This cover closes the vacuum chamber of a camshaft-driven car fuel pump; we need 20,000 a year. Measure from the joint face and the diaphragm's centre, with x toward the engine.

- Eight No. 10-32 screws, 15.9 mm long, on a 108 mm circle, the first 22.5° from x. The body's threads start 1.6 mm below the face.
- The diaphragm flexes inside a 46 mm radius. At the end of its swing the pump's arm lifts its 66 mm plate to 7.7 mm; manifold vacuum can draw it further, until the cover stops it.
- A spring 20 mm across pushes on the cover at 44 mm height with up to 190 N.
- Two air valves, 18 mm across and 6 mm high, sit in the cover: inlet at x = 30.5, outlet at x = −30.5.
- The wiper port, 1/8-27 NPT, is over the inlet. It also feeds a valve in the body at x = 60.5, 18 mm across too, which the cover holds down through the diaphragm.
- A plug 12.7 mm across and 5 mm long carries the outlet's pipe.

Vacuum reaches 70 kPa.

Pockets, tower and bosses all open along one axis, so at 20,000 a year this is a pressure die casting in aluminium A380. The joint face, screw holes, valve bores and port are machined afterwards.

The chamber's roof is 8 mm above the face, 0.3 mm clear of the plate at the end of the arm's swing, and 2.5 mm thick there. When manifold vacuum draws the plate further, the roof is its stop. A drafted tower rises round the spring and seats it at 44 mm. Ribs tie the tower to the bosses and rim.

The ears are 6.5 mm high. That leaves 15.9 − 6.5 − 1.6 = 7.8 mm of screw in the body.

A 6 mm duct, drilled from the joint face at x = 60.5 and leaning 40° from the cover's axis, meets the passage under the wiper port. One port thus feeds both valves without a second pipe.

Each of the cover's two valves drops into a bore and is held by three staked lugs. The body's valve is held by the lobe over it, 24 mm across, which presses the diaphragm on to the valve's rim. The inlet valve is sunk deeper, so three niches let the punch reach its ledge. The rim over the diaphragm has a 1.5 mm radius, so that the rubber doesn't bend over a sharp edge.

CAD program (CadQuery, mm):

```python
"""Vacuum cover."""

from math import cos, radians, sin, tan
import cadquery as cq

DRAFT = 2
WALL = 2.5
SCREW_HOLE = 5.3
PORT_D = 10.24
PORT_TAPER = 1 / 16
PORT_SINK_D, PORT_DEPTH = 11, 9
CLAMP_EDGE = 1.5  # the radius of the rims over which the diaphragms flex
VAC_R, VAC_PCD, VAC_SCREWS, EAR_R = 52.5, 108, 8, 5.5
RIM_H, EAR_H, DOME_H, RECESS_H, TOWER_H, BOSS_H, PORT_H = 4.5, 6.5, 14, 10.5, 47.5, 37, 41.5
LOBE_X, LOBE_R, BOSS_X = 60.5, 12, 30.5
PLUG_D = 12.7
VAC_CLAMP_R, ROOF_H, SPRING_H, INLET_DEPTH, INLET_WALL, NICHE_D = 46, RECESS_H - WALL, 44, 7.2, 8, 4.6
DUCT_LEAN = 40
DUCT_D = 6
DUCT_L = 41
PLUG_L = 5
VAC_COVER_SECTION = [(0, 0), (VAC_R, 0), (VAC_R - 0.3, RIM_H, 1), (48.5, RIM_H, 1.5), (47, DOME_H, 3), (37.5, DOME_H, 2), (35.5, RECESS_H, 2),
                     (15.5, RECESS_H, 1.5), (13, TOWER_H, 3.5), (6.2, TOWER_H, 1), (5, TOWER_H - 0.8, 1), (0, TOWER_H - 0.8)]
BOSS_FOOT = [(0, DOME_H), (11.4, DOME_H), (11.2, 18, 0.3)]
OUTLET_BOSS = [*BOSS_FOOT, (10.3, 18.4, 0.8), (9.8, BOSS_H, 2), (0, BOSS_H)]
INLET_BOSS = [*BOSS_FOOT, (9.7, 18.4, 1.2), (9.2, BOSS_H, 0.5), (8.5, BOSS_H + 0.2), (8.3, PORT_H, 1.5), (0, PORT_H)]
RIB = [(43.9, 1.4, ROOF_H + 1), (43.7, 1.2, DOME_H - 0.6), (12.5, 0.7, 35)]
WEB = [(28, 2.2, ROOF_H + 1), (27, 1.3, 30), (10.5, 0.7, TOWER_H - 2)]
DUCT_RIDGE = [(LOBE_X + 0.5, 5.7, RIM_H - 0.5), (BOSS_X + 4, 4.1, BOSS_H - 1)]
DUCT_MOUTH = [(LOBE_X, 4.2, 0), (LOBE_X, 3.7, 3.5), (50.5, 3.1, 15)]
VAC_CHAMBER = [(0, -1), (49, -1), (49, 0), (VAC_CLAMP_R, 0, CLAMP_EDGE), (45.3, ROOF_H, 0.8), (12.8, ROOF_H, 2),
               (10.7, SPRING_H, 0.6), (0, SPRING_H)]
LUG_H = 0.8
CHAMFER = 0.3
VALVE_D = 18
THROAT_D = 14.5
SEAT_T = 0.4
CAGE_T = 0.4
GASKET_GAP = 0.8
VALVE_RIM = 2 * SEAT_T + CAGE_T
VALVE_SINK, POCKET_D = VALVE_RIM + GASKET_GAP, VALVE_D + 0.1  # a valve drops into its pocket and is held down on its gasket
VAC_HOLES = cq.Workplane().polarArray(VAC_PCD / 2, 180 / VAC_SCREWS, 360, VAC_SCREWS)
AIR_POCKETS = [cq.Plane((BOSS_X, 0, ROOF_H + INLET_DEPTH - VALVE_SINK - LUG_H), xDir=(0, -1, 0), normal=(0, 0, 1)),
               cq.Plane((-BOSS_X, 0, ROOF_H), xDir=(1, 0, 0), normal=(0, 0, 1))]  # where their valves are staked


def outline(corners):
    """A face from corners (x, y) or (x, y, radius)."""
    sketch = cq.Sketch().polygon([c[:2] for c in [*corners, corners[0]]])
    for x, y, radius in [c for c in corners if len(c) == 3]:
        sketch = sketch.reset().vertices(cq.selectors.NearestToPointSelector((x, y, 0))).fillet(radius)
    return sketch.reset()


def oblong(length, width, radius):
    return cq.Sketch().rect(length, width).vertices().fillet(radius).reset()


def ear(reach, radius, root, flare=10):
    """An ear that ends in a round about (reach, 0) and widens back to x = root."""
    tip = reach + radius * sin(radians(flare))
    a, b = [(radius + (reach - x) * sin(radians(flare))) / cos(radians(flare)) for x in (tip, root)]
    return (
        cq.Sketch()
        .segment((tip, a), (root, b))
        .segment((root, -b))
        .segment((tip, -a))
        .arc((reach + radius, 0), (tip, a))
        .assemble()
    )


def turned(corners, angle=360):
    """A solid of revolution from corners (r, z, radius)."""
    return cq.Workplane("XZ").placeSketch(outline(corners)).revolve(angle)


def pad(sketch, height, edge):
    """A drafted boss with a rounded top edge."""
    return cq.Workplane().placeSketch(sketch).extrude(height, taper=DRAFT).faces(">Z").edges().fillet(edge)


def ridge(root, rows):
    """A rib with a round crest, through rows (reach, radius, z)."""
    sections = [ear(reach, radius, root + z * tan(radians(DRAFT)), 0).moved(cq.Location(cq.Vector(0, 0, z)))
                for reach, radius, z in rows]
    return cq.Workplane().placeSketch(*sections).loft(ruled=True)


def blend(body, tool, radius):
    """The body with the tool added, and a fillet along the edges where the two meet."""
    old = cq.Compound.makeCompound(body.edges().vals() + tool.edges().vals())
    return (
        body.union(tool)
        .edges()
        .filter(lambda e: cq.Vertex.makeVertex(*e.positionAt(0.5).toTuple()).distance(old) > 1e-3)
        .fillet(radius)
    )


def arc_channel(radius, angle, width, height, edge, taper):
    """A channel along an arc from -angle to angle, with round ends and a rounded roof."""
    a, b = width / 2, width / 2 - height * tan(radians(taper))
    arc = turned([(radius - a, 0), (radius + a, 0), (radius + b, height, edge), (radius - b, height, edge)], 2 * angle)
    end = turned([(0, 0), (a, 0), (b, height, edge), (0, height)], 180).translate((radius, 0, 0))
    end = end.rotate((0, 0, 0), (0, 0, 1), angle)
    return arc.rotate((0, 0, 0), (0, 0, 1), -angle).union(end).union(end.mirror("XZ"))


def cored(d, depth, taper):
    """The room of a core pin that enters at z = 0 and points down."""
    return turned([(0, 0), (d / 2, 0), (d / 2 - depth * tan(radians(taper)), -depth, 0.8), (0, -depth)])


def valve_pocket(seat, beyond):
    """The cored room for a valve on a shoulder at depth seat, and the passage that ends at the corner beyond."""
    r = POCKET_D / 2 - 0.45
    return turned([(0, 0), (r + seat * tan(radians(DRAFT)), 0), (r, seat), (THROAT_D / 2, seat), beyond, (0, beyond[1])])


def pipe_port(depth):
    """A countersunk hole with a taper thread, in which a fitting wedges tight."""
    sink = turned([(0, 0), (PORT_SINK_D / 2, 0), (0, -PORT_SINK_D / 2)])
    return sink.union(turned([(0, 0), (PORT_D / 2, 0), ((PORT_D - PORT_TAPER * depth) / 2, -depth), (0, -depth)]))


def punches(pocket):
    """The places of three punch marks round a pocket; each pushes a lug over what lies in it."""
    return cq.Workplane(pocket).polarArray(POCKET_D / 2 + 0.45, 90, 360, 3)


def ring_stake(bore, size):
    """A ring punch sinks a groove round a bore, and so pushes in a lip: the lip and the groove."""
    r, side = bore / 2, size / 2 ** 0.5
    lip = turned([(r, 0), (r - size, 0), (r, -size)])
    groove = turned([(r + 0.1, 0), (r + 0.1 + side, -side), (r + 0.1 + 2 * side, 0)])
    return lip, groove


def vacuum_cover_casting():
    cover = turned(VAC_COVER_SECTION).union(pad(ear(LOBE_X, LOBE_R, BOSS_X, 5), RIM_H, 1))
    cover = blend(cover, VAC_HOLES.eachpoint(pad(ear(0, EAR_R, -10), EAR_H, 0.8).val()), 0.8)
    feet = cq.Workplane().pushPoints([(-BOSS_X, 0, ROOF_H + 1), (BOSS_X, 0, ROOF_H + 1)])
    cover = blend(cover, feet.eachpoint(pad(oblong(25, 25, 6.5), 6.8, 0.8).val()), 0.8)
    cover = blend(cover, cq.Workplane().polarArray(0, 90, 360, 2).eachpoint(ridge(10, RIB).val()), 1.2)
    for x, section in ((-BOSS_X, OUTLET_BOSS), (BOSS_X, INLET_BOSS)):
        cover = cover.union(turned(section).rotate((0, 0, 0), (0, 0, 1), -90).translate((x, 0, 0)))
    cover = blend(cover, ridge(BOSS_X, DUCT_RIDGE), 0.7)
    cover = cover.union(cq.Workplane().polarArray(0, 0, 360, 2).eachpoint(ridge(8, WEB).val()))
    # The chamber with the spring's tower, the channel under the raised ring, and the valve pockets
    cover = (
        cover.cut(turned(VAC_CHAMBER))
        .cut(arc_channel(42.7, 156, 3.8, DOME_H - RECESS_H, 1.2, 8).translate((0, 0, ROOF_H)))
        .cut(ridge(49.5, DUCT_MOUTH))
        .cut(valve_pocket(LUG_H + VALVE_SINK, (5.5, BOSS_H - ROOF_H - WALL, 0.8)).translate((-BOSS_X, 0, ROOF_H)))
        .cut(valve_pocket(INLET_DEPTH, (6.3, PORT_H - INLET_WALL - ROOF_H, 0.8)).translate((BOSS_X, 0, ROOF_H)))
    )
    # niches down to the ledges on which the sunk inlet valve is staked
    niche = cored(NICHE_D, 5, 3).rotate((0, 0, 0), (1, 0, 0), 180).translate((0, 0, -5))
    return cover.cut(punches(AIR_POCKETS[0]).eachpoint(niche.val(), True))


staked = True

lean = radians(DUCT_LEAN)
duct = cq.Workplane(cq.Plane((LOBE_X, 0, 0), xDir=(0, 1, 0), normal=(-sin(lean), 0, cos(lean))))
cover = (
    vacuum_cover_casting()
    .cut(duct.circle(DUCT_D / 2).extrude(DUCT_L))
    .cut(VAC_HOLES.circle(SCREW_HOLE / 2).extrude(TOWER_H, both=True))
    .cut(pipe_port(PORT_DEPTH).translate((BOSS_X, 0, PORT_H)))
    .cut(cq.Workplane(origin=(-BOSS_X, 0, BOSS_H)).circle(PLUG_D / 2).extrude(-PLUG_L))
)
if staked:
    lip, groove = ring_stake(PLUG_D, CHAMFER)
    cover = cover.union(lip.translate((-BOSS_X, 0, BOSS_H))).cut(groove.translate((-BOSS_X, 0, BOSS_H)))
for pocket in AIR_POCKETS:
    room = cq.Workplane(pocket).workplane(offset=LUG_H + VALVE_SINK - INLET_DEPTH)
    cover = cover.cut(room.circle(POCKET_D / 2).extrude(INLET_DEPTH))
    if staked:
        cover = cover.union(punches(pocket).circle(1.4).extrude(LUG_H))
        cover = cover.cut(punches(pocket).eachpoint(cq.Solid.makeCone(0.9, 0.1, 0.6), True))

result = cover
```
